The flight battery lies on a flat tray behind the hub. Two straps hold it down; this part must keep it from shifting sideways or lengthways, even with slack straps (32 N at 2 g). Datum: tray top, below the pack's centre, y rearward.

- Pack: 55 wide, 150 long, 90 high. It warms in use.
- Straps: 20 wide, 1.5 thick, at y = ±41, close against the pack.
- Tray holes for 2.9 mm tapping screws from below: x = ±32, y = −68, 0, 68.
- Battery socket: 31 × 14 × 30 long, its back at y = −103, its axis 11 up, plugged from the front. Its two 5 mm leads go down through a 28 × 10 slot in the tray at y = −85.
- Compass mast: 8 mm tube, 6 mm bore, upright at y = 102. A 2 mm lead comes down inside it and runs forward on the −x side.
- Rear propellers: 178 mm radius about x = ±200, y = 151, blades about 30 above the tray.

All in millimetres; 200 a year.

Pack, socket, mast and lead all need holding at fixed places. One PA12 powder print does all four, and 200 a year would not repay a mould this intricate.

Walls 2.5 mm thick stand round the pack with 0.5 mm of play. They are 40 mm high, falling to 18 mm toward the tail, so that the rear stays below the blades. At each strap the walls step outward to let it pass inside. A 40 × 14 mm window in each side cools the pack.

Six 7 mm bosses outside the walls take the tapping screws in 2.3 mm pilots. The nose has a pocket with 0.2 mm a side for the glued socket. The pocket's rear wall takes the push of the plug, and a window in it passes the leads into an open well.

At the tail a 13 mm socket holds the mast from 8 mm up to 26 mm. A slot below lets the lead out, and two clips guide it forward.

The model, in build123d:

```python
"""Battery fence. Stands on the tray: walls round the pack, a nose that holds the battery socket, and a tail that holds the mast.

The origin lies on the tray's top, 195 ahead of the pack's centre, so each y here is 195 more than in the brief."""

from build123d import *

PRINT_BOND = 0.2  # a side, for glue in a printed seat
TUBE_WALL = 1
BATTERY = (55, 150, 90)
BATTERY_Y = 195  # the pack's centre
BATTERY_FRONT = BATTERY_Y - BATTERY[1] / 2
BATTERY_REAR = BATTERY_Y + BATTERY[1] / 2
STRAP_Y = (154, 236)
STRAP_W = 20
STRAP_T = 1.5
FENCE_PLAY = 0.5  # a side; the fence keeps the pack 11 clear of the rear propellers, straps or none
FENCE_T = 2.5
FENCE_H = 40
FENCE_TAIL_H = 18
FENCE_SLOPE = (222, 252)  # between these two heights
FENCE_BOSS = (7, 14)
FENCE_PILOT = (2.3, 11)  # for a 2.9 tapping screw
FENCE_X = BATTERY[0] / 2 + FENCE_PLAY  # inside
FENCE_SCREWS = [(s * (FENCE_X + 4), BATTERY_Y + y) for s in (-1, 1) for y in (-68, 0, 68)]
FENCE_CLIP = (-FENCE_X - 6, 17)  # x and z of the lead from the mast
TRAY_END = BATTERY_REAR + FENCE_PLAY + FENCE_T
MAIN_PLUG = (31, 14, 30)  # each half of the QS8 battery connector
MAIN_NOSE = (27, 10, 14)
MAIN_SEAT = (92, 11)  # y of the socket's back, and z over the tray
MAST_Y = 297  # the compass stands 195 from the battery leads, whose field there is 1.7 microtesla at full thrust
MAST_D = 8
MAST_FOOT = (8, 26)  # floor and rim of its socket, over the tray
MAST_SOCKET_D = 13
UP = (Align.CENTER, Align.CENTER, Align.MIN)

length, outside = BATTERY[1] + 2 * FENCE_PLAY, FENCE_X + FENCE_T
seat_y, seat_z = MAIN_SEAT
nose_w, nose_h, nose_y = MAIN_PLUG[0] + 2 * PRINT_BOND, MAIN_PLUG[1] + 2 * PRINT_BOND, seat_y - MAIN_PLUG[2] + 4
front = BATTERY_FRONT - FENCE_PLAY - FENCE_T
with BuildPart() as fence:
    with BuildSketch():
        with Locations((0, BATTERY_Y)):
            RectangleRounded(2 * outside, length + 2 * FENCE_T, 2 + FENCE_T)
        with Locations(*[(0, y) for y in STRAP_Y]):
            RectangleRounded(2 * (outside + STRAP_T), STRAP_W + 4 + 2 * FENCE_T, 1)  # the straps pass inside the walls
        for inset, mode in ((0, Mode.ADD), (FENCE_T, Mode.SUBTRACT)):
            half, back = outside - 2 - 2 * inset, TRAY_END - FENCE_T + inset
            Polygon((-half, back), (half, back), (0, MAST_Y + 6 - 1.5 * inset), align=None, mode=mode)
        with Locations((0, BATTERY_Y)):
            RectangleRounded(2 * FENCE_X, length, 2, mode=Mode.SUBTRACT)
        with Locations(*[(0, y) for y in STRAP_Y]):
            Rectangle(2 * (FENCE_X + STRAP_T), STRAP_W + 4, mode=Mode.SUBTRACT)
    extrude(amount=FENCE_H)
    with BuildSketch(Plane.YZ):
        Polygon((FENCE_SLOPE[0], FENCE_H), (FENCE_SLOPE[1], FENCE_TAIL_H), (2 * MAST_Y, FENCE_TAIL_H), (2 * MAST_Y, FENCE_H), align=None)
        with Locations((BATTERY_Y, 26)):
            SlotOverall(40, 14)  # windows that cool the pack
    extrude(amount=2 * outside, both=True, mode=Mode.SUBTRACT)
    with Locations(*FENCE_SCREWS):
        Cylinder(FENCE_BOSS[0] / 2, FENCE_BOSS[1], align=UP)
        Cylinder(FENCE_PILOT[0] / 2, FENCE_PILOT[1], align=UP, mode=Mode.SUBTRACT)
    with Locations(*[(FENCE_CLIP[0], y, FENCE_CLIP[1]) for y in STRAP_Y]):  # clips for the lead from the mast
        Box(6, 6, 6)
        Cylinder(1.3, 6, rotation=(90, 0, 0), mode=Mode.SUBTRACT)
        Box(1.6, 6, 3, align=UP, mode=Mode.SUBTRACT)

    with Locations((0, nose_y, 0)):
        Box(nose_w + 4, front - nose_y, seat_z + nose_h / 2 + 2, align=(Align.CENTER, Align.MIN, Align.MIN))
    with Locations((0, seat_y, seat_z)):
        Box(nose_w, MAIN_PLUG[2], nose_h, align=(Align.CENTER, Align.MAX, Align.CENTER), mode=Mode.SUBTRACT)
        Box(*MAIN_NOSE[:2], MAIN_NOSE[1], mode=Mode.SUBTRACT)  # window in the socket's seat
    with Locations((0, seat_y + 2, 0)):
        Box(nose_w, front - seat_y - 2, FENCE_H, align=(Align.CENTER, Align.MIN, Align.MIN), mode=Mode.SUBTRACT)  # well for its leads

    with Locations((0, MAST_Y, 0)):
        Cylinder(MAST_SOCKET_D / 2, MAST_FOOT[1], align=UP)
        Cylinder(MAST_D / 2 - TUBE_WALL, MAST_FOOT[1], align=UP, mode=Mode.SUBTRACT)
        Box(MAST_SOCKET_D, 3, MAST_FOOT[0] - 1, align=(Align.MAX, Align.CENTER, Align.MIN), mode=Mode.SUBTRACT)  # way out for the lead
        with Locations((0, 0, MAST_FOOT[0])):
            Cylinder(MAST_D / 2 + PRINT_BOND, MAST_FOOT[1], align=UP, mode=Mode.SUBTRACT)

result = fence.part
```
